Both terminals of a battery module, at up to 540 V to other parts, must be out of reach of a 12.5 mm probe once their links are bolted on. With the cover's middle on the module's front as datum, the minus bolt is at x = -25 and the plus bolt at x = 25, both 12 mm low. Bolt heads stand 17.3 mm out, and a wall between the poles 25 mm, from 28 mm below to 28 mm above. The bars under the links reach 45 mm to each side. The links, 30 mm wide, lie 5 to 10 mm out; the minus one leaves upward, the plus one downward. The front is 2.5 mm thick, with slots of 3.2 × 12.4 mm at x = ±47.5, 12 mm low. An upright of the frame stands to the right, at x = 57. A fitter removes the cover by hand. Make 24,000 a year.

One box over both terminals is quicker to fit than two caps. It measures 98 × 64 mm and is 28 mm deep, with 2 mm walls, which leaves 1 mm in front of the wall between the poles. Two mouths, 33 mm wide and 11 mm deep, let the links out: at the top on the minus side, at the bottom on the plus side. The gaps round the links stay at 5 mm or less.

Flame-retardant PC-ABS is tough enough for snap hooks, and moulding forms them with the box. Slits 17 mm deep free an arm 12 mm wide on each side. Its barb must bend in by 0.7 mm over about 20 mm, a strain of 1.5 × 2 × 0.7 / 20² = 0.5%, which the plastic stands many times.

The barb's holding face slopes by 30°, so a firm pull frees the cover. The upright, 8 mm from the right arm, leaves no room for a finger to squeeze both arms; pressing in the left one eases the pull. The pull, about 50 N by estimate, is to be tested.

The model, in build123d:

```python
"""Right terminal cover."""

import math
from build123d import *

DRAFT, ROOT_R = 1, 0.8  # of mouldings: walls, ribs and bosses
CATCH_PLAY = 0.3
WALL = 2.5
LID_WALL = 2
HOOK_W = 12
BARB = 0.8
END_BAR_T = 5
MINUS_X, PLUS_X, TERMINAL_Z = 30, 80, 112
CAP_W, CAP_H, CAP_D, CAP_Z = 98, 64, 28, 124
CAP_SLIT = 3
CAP_SLIT_D = 17
CAP_RELEASE = 30
CAP_X, CAP_CATCH = (MINUS_X + PLUS_X) / 2, WALL + CATCH_PLAY / 2
BAR_W = 30
BAR_T = 5
CAP_MOUTH = (BAR_W + 3, END_BAR_T + BAR_T + 1)  # where a link leaves a terminal cover


def level(z):
    """Sketch in x, y; a positive amount goes up."""
    return Plane.XY.offset(z)


def front(y):
    """Sketch in x, z; a positive amount comes forward."""
    return Plane.XZ.offset(-y)


def both(a):
    return (-a, a)


def grid(us, vs):
    return [(u, v) for u in us for v in vs]


def spaced(count, pitch, middle=0):
    return [middle + (i - (count - 1) / 2) * pitch for i in range(count)]


def rectangles(plane, points, w, h, r=0):
    with BuildSketch(plane) as sketch, Locations(*points):
        RectangleRounded(w, h, r) if r else Rectangle(w, h)
    return sketch.sketch


def outline(plane, corners, r=0):
    """A closed outline; a corner is (u, v), rounded by r, or (u, v, its own radius)."""
    with BuildSketch(plane) as sketch:
        Polygon(*[c[:2] for c in corners], align=None)
        for c in corners:
            if radius := c[2] if len(c) > 2 else r:
                fillet(sketch.vertices().sort_by_distance((*c[:2], 0))[0], radius)
    return sketch.sketch


def edges_at(piece, axis, place):
    """The edges of a piece in the making that lie in one plane across an axis."""
    return piece.edges().filter_by_position(axis, place - 0.01, place + 0.01)


CENTRE = [(0, 0)]
CUT = Mode.SUBTRACT


def cover_notches(hand):
    """A mouth for each of the two links, and the slits that free the hooks' arms: each with its depth."""
    mouths = [(-s * hand * (PLUS_X - CAP_X), s * CAP_H / 2) for s in (-1, 1)]
    slits = grid(both(CAP_W / 2), spaced(2, HOOK_W + CAP_SLIT, TERMINAL_Z - CAP_Z))
    return [(rectangles(front(0), mouths, CAP_MOUTH[0], 4 * LID_WALL), CAP_MOUTH[1]), (rectangles(front(0), slits, 4 * LID_WALL, CAP_SLIT), CAP_SLIT_D)]


hand = 1

x, crest = CAP_W / 2, CAP_CATCH + BARB * math.tan(math.radians(CAP_RELEASE))
hook = [(x - LID_WALL, 0), (x, 0), (x, CAP_CATCH), (x + BARB, crest), (x + BARB, crest + 0.4), (x - 0.3, crest + 2.8), (x - LID_WALL + 0.2, crest + 2.8)]
with BuildPart() as p:
    extrude(rectangles(front(0), CENTRE, CAP_W, CAP_H, 4), CAP_D, taper=DRAFT)
    fillet(edges_at(p, Axis.Y, -CAP_D), LID_WALL + ROOT_R)
    extrude(rectangles(front(0), CENTRE, CAP_W - 2 * LID_WALL, CAP_H - 2 * LID_WALL, 2), CAP_D - LID_WALL, taper=DRAFT, mode=CUT)
    fillet(edges_at(p, Axis.Y, LID_WALL - CAP_D), ROOT_R)
    for notch, depth in cover_notches(hand):
        extrude(notch, depth, taper=DRAFT, mode=CUT)
    for s in (-1, 1):
        extrude(outline(level(TERMINAL_Z - CAP_Z), [(s * u, v) for u, v in hook]), HOOK_W / 2, both=True)

result = p.part
```
